This piece closes the end of a covered track and carries the stops that catch the carriage; 400 a year. All positions are from the track's centre line and the floor.

- Beams: outer faces 180 to each side, from 55 to 175 high.
- Covers: 420 wide, top at 270, skirts down to 204.
- End member of the frame: flat face with M10 threads at 0 and 65 to each side, 80 and 150 high.
- Two stop brackets on the outside, 105 to each side, each held by M10 screws at 220 and 250 high that reach 14 mm into your piece.

Each bracket holds a buffer at 315 high, and a runaway carriage pushes it outwards, away from the track, with about 5 kN. Chips mustn't get in at the end, and people brush past the edges.

A flat plate does both jobs. Its outline follows the beams at the bottom and widens to the covers' 420 at the top, so it shuts the tunnel without a second piece. It is cut by laser from S235, and its edges are broken because people brush past.

The stops set the thickness. Both buffers push 10 kN, 165 mm above the upper row of frame screws, which makes 1.65 kN m. At that row the plate is 360 wide less three 11 mm holes, so 15 mm gives 1,650,000 / (327 × 15² / 6) = 135 MPa, against 235 yield. The same 15 mm takes the bracket screws' 14 mm of thread, tapped right through.

Six clearance holes meet the end member's threads. All corners have 4 mm radii. The plate is powder coated.

CAD program (build123d, mm):

```python
"""End plate, drawn lying flat: x runs across the track from its centre line, y is the height above the floor, and z runs from the outer face toward the track."""

import math
from collections import namedtuple
from functools import cache
from build123d import *

UP = (0, 0, 1)
RIGHT = (1, 0, 0)
FRONT = (0, 1, 0)
LEAD = 0.5
MARK_W = 6
MARK_DEPTH = 4
Thread = namedtuple("Thread", "pitch clear head counterbore key")
METRIC = {
    3: Thread(0.5, 3.4, 5.5, 6.5, 2.5), 4: Thread(0.7, 4.5, 7, 8, 3), 5: Thread(0.8, 5.5, 8.5, 10, 4),
    6: Thread(1, 6.6, 10, 11, 5), 8: Thread(1.25, 9, 13, 15, 6), 10: Thread(1.5, 11, 16, 18, 8),
    12: Thread(1.75, 13.5, 18, 20, 10), 16: Thread(2, 17.5, 24, 26, 14), 18: Thread(1, 19, 24, 26, 14),
}
BEAM_W = 80
BEAM_H = 120
BEAM_Y, BEAM_Z = 140, 55
BEAM_TOP, BEAM_SIDE = BEAM_Z + BEAM_H, BEAM_Y + BEAM_W / 2
END_T, END_SCREW_Y, END_SCREW_ZS = 15, 65, (80, 150)
STOP_Y = 105
STOP_SCREW_ZS = (220, 250)
COVER_W = 420
COVER_TOP = 270
COVER_SKIRT = 66
Holes = namedtuple("Holes", "kind size spots way depth sink", defaults=(0,))
Round = namedtuple("Round", "at way d depth cored fit lead", defaults=(0, False, LEAD))
Groove = namedtuple("Groove", "at way d width bore")
Pocket = namedtuple("Pocket", "at way width length depth radius", defaults=(10,))
Mark = namedtuple("Mark", "at way along length depth", defaults=(MARK_DEPTH,))
ABOVE = (Align.CENTER, Align.CENTER, Align.MIN)
ORIGIN = (0, 0, 0)


def facing(at, way):
    return Plane(at, x_dir=FRONT if way[0] else RIGHT, z_dir=way)


def seat(at, way=UP, turn=0):
    return facing(at, way).location * Rot(0, 0, turn)


def row(middle, pitch, count):
    return [middle + pitch * (k - (count - 1) / 2) for k in range(count)]


def tap_drill(size):
    return round(size - METRIC[size].pitch + 0.01, 1)


def drilled_depth(holes):
    """How deep the drill's full diameter goes."""
    return holes.depth + {"tap": 2.5 * METRIC.get(holes.size, METRIC[4]).pitch, "ream": 2}.get(holes.kind, 0)


def hole_profile(holes):
    r, depth = holes.size / 2, holes.depth
    if holes.kind in ("tap", "ream"):
        core, floor = tap_drill(holes.size) / 2 if holes.kind == "tap" else r, drilled_depth(holes)
        return [(0, 0), (r, 0), *[(r, -depth), (core, -depth)] * (core < r), (core, -floor), (0, -floor - core * math.tan(math.radians(20)))]
    if holes.kind in ("clear", "sunk"):
        r = METRIC[holes.size].clear / 2
    mouth = [(r, 0)]
    if holes.kind == "sunk":
        mouth = [(1.125 * holes.size, 0), (r, r - 1.125 * holes.size)]
    elif holes.sink:
        head = METRIC[holes.size].counterbore / 2
        mouth = [(head, 0), (head, -holes.sink), (r, -holes.sink)]
    return [(0, 0), *mouth, (r, -depth), (0, -depth)]


def round_profile(cut):
    r, lead = cut.d / 2, cut.lead * cut.fit
    return [(0, 0), (r + lead, 0), *[(r, -lead)] * cut.fit, (r, -cut.depth), (0, -cut.depth)]


def outline(points, radius=0):
    """A polygon; radius rounds all its corners, or is a list with one for each."""
    with BuildSketch() as sketch:
        with BuildLine():
            Polyline(*points, close=True)
        make_face()
        radii = radius if isinstance(radius, list) else [radius] * len(points)
        for size in sorted(set(radii) - {0}):
            fillet([sketch.vertices().sort_by_distance((*point, 0))[0] for point, r in zip(points, radii) if r == size], size)
    return sketch.sketch


def oblong(width, length, radius=0, at=(0, 0)):
    return outline([(at[0] + u * width / 2, at[1] + v * length / 2) for u, v in ((1, 1), (-1, 1), (-1, -1), (1, -1))], radius)


def key_slot(width, length, turn=90):
    with BuildSketch() as slot:
        SlotOverall(length, width, rotation=turn)
    return slot.sketch


def revolved(profile, radius=0):
    with BuildPart() as solid:
        revolve(Plane.XZ * outline(profile, radius), Axis.Z)
    return solid.part


def rod(d, length, at=ORIGIN, way=UP, mode=Mode.ADD):
    with Locations(seat(at, way)):
        Cylinder(d / 2, length, align=ABOVE, mode=mode)


def spun(profile, at=ORIGIN, way=UP, radius=0, mode=Mode.ADD):
    add(seat(at, way) * revolved(profile, radius), mode=mode)


def prism(sketch, length, at=ORIGIN, way=UP, mode=Mode.ADD):
    extrude(facing(at, way) * sketch, length, dir=way, mode=mode)


def machine(cuts):
    for cut in cuts:
        if isinstance(cut, Holes):
            drill = revolved(hole_profile(cut))
            with Locations(*[seat(spot, cut.way) for spot in cut.spots]):
                add(drill, mode=Mode.SUBTRACT)
        elif isinstance(cut, Round):
            spun(round_profile(cut), cut.at, cut.way, mode=Mode.SUBTRACT)
        elif isinstance(cut, Groove):
            rod(cut.d, cut.width, cut.at, tuple(-v for v in cut.way), Mode.SUBTRACT)
        elif isinstance(cut, Pocket):
            prism(oblong(cut.width, cut.length, cut.radius), -cut.depth, cut.at, cut.way, Mode.SUBTRACT)
        elif isinstance(cut, Mark):
            extrude(Plane(cut.at, x_dir=cut.along, z_dir=cut.way) * key_slot(MARK_W, cut.length, 0), -cut.depth, dir=cut.way, mode=Mode.SUBTRACT)
        else:
            extrude(facing(cut.at, cut.way) * oblong(cut.width, cut.length, cut.radius), 7, both=True, mode=Mode.SUBTRACT)


END_SCREW_SPOTS = [(y, z) for y in row(0, END_SCREW_Y, 3) for z in END_SCREW_ZS]
END_PLATE_CUTS = [
    Holes("clear", 10, [(y, z, END_T) for y, z in END_SCREW_SPOTS], UP, END_T),
    Holes("tap through", 10, [(y, z, END_T) for y in (-STOP_Y, STOP_Y) for z in STOP_SCREW_ZS], UP, END_T),
]


@cache
def make_end_plate():
    half = [(BEAM_SIDE, BEAM_Z), (BEAM_SIDE, BEAM_TOP), (COVER_W / 2, COVER_TOP - COVER_SKIRT), (COVER_W / 2, COVER_TOP)]
    with BuildPart() as plate:
        prism(outline(half + [(-y, z) for y, z in half[::-1]], 4), END_T)
        machine(END_PLATE_CUTS)
    return plate.part


result = make_end_plate()
```
